A carriage's web runs in a 7 mm slot of an anodised aluminium barrel, and needs a bearing on each flank to resist 2 N m of roll. The pocket for it is 43.4 x 6.4 mm with round ends; its middle lies 23.7 mm above the bore axis, which is the pivot. The pocket's floor is 1.8 mm from the web's mid-plane and the slot's flank 3.5 mm from it.

The web is 5 mm thick, and 3.6 mm between the two pockets' floors. Two 3 mm holes go through it there, 10 mm to either side of the pockets' middle, one for each bearing. The bearing slides at up to 2 m/s, lightly greased, and must be replaceable. With two per cylinder, 10,000 are needed a year.

Roll of 2 N m at 23.7 mm presses one strip with 84 N. Acetal runs well on anodised aluminium, and a strip 42 x 6.2 mm keeps the pressure to about 0.4 MPa on its flat face.

The strip is 1.5 mm thick, which leaves 0.2 mm to the slot's flank. That play lets the slot's width vary without jamming, at the price of slight rocking. A 0.3 mm chamfer round the face helps it ride over grease and dirt.

One peg, 3.1 mm thick, presses into a 3 mm hole, and the opposite strip, turned end for end, uses the other hole; the pocket's long sides stop the strip from turning. The peg is 3.4 mm long, so it ends inside the web. The moulding parts at the strip's back, which keeps flash off the running face, and is gated at one end, where the pocket leaves 0.7 mm.

The model, in build123d:

```python
"""Slide strip. From its seat in the web at y = 0 out to its running face."""

from build123d import *

SLOT_W = 7
PRESS_PEG_L = 3.4
PRESS_PEG_GRIP = 0.1
PEG_D = 3
SLIDE_L = 42
SLIDE_H = 6.2
SLIDE_SEAT_Y = 1.8
SLIDE_PLAY = 0.2
SLIDE_LEAD = 0.3
SLIDE_PEG_X = 10


def side_view(outline, axis=Axis.X):
    """A section through the axis, from its outline of (place along the axis, radius); a third number rounds that corner."""
    corners = [(along, r) if axis == Axis.X else (r, along) for along, r, *_ in outline]
    with BuildSketch(Plane.XZ) as section:
        Polygon(*corners, align=None)
        for corner, point in zip(corners, outline):
            if len(point) > 2:
                fillet(section.vertices().sort_by_distance(corner)[0], point[2])
    return section.sketch


def turned(outline, axis=Axis.X):
    """A ring or disc with that section."""
    section = side_view(outline, axis)
    with BuildPart() as ring:
        revolve(section, axis=axis)
    return ring.part


def press_peg(x, y):
    """A peg that points to -y from that place, tight in a hole of the carriage."""
    peg = (PEG_D + PRESS_PEG_GRIP) / 2
    return Plane((x, y, 0), z_dir=(0, -1, 0)) * turned([(-0.5, 0), (-0.5, peg), (PRESS_PEG_L - 0.6, peg), (PRESS_PEG_L, peg - 0.4), (PRESS_PEG_L, 0)], Axis.Z)


with BuildPart() as strip:
    with BuildSketch(Plane.XZ):
        SlotOverall(SLIDE_L, SLIDE_H)
    extrude(amount=SLIDE_SEAT_Y + SLIDE_PLAY - SLOT_W / 2)
    chamfer(strip.faces().sort_by(Axis.Y)[-1].edges(), SLIDE_LEAD)
    add(press_peg(SLIDE_PEG_X, 0))

result = strip.part
```
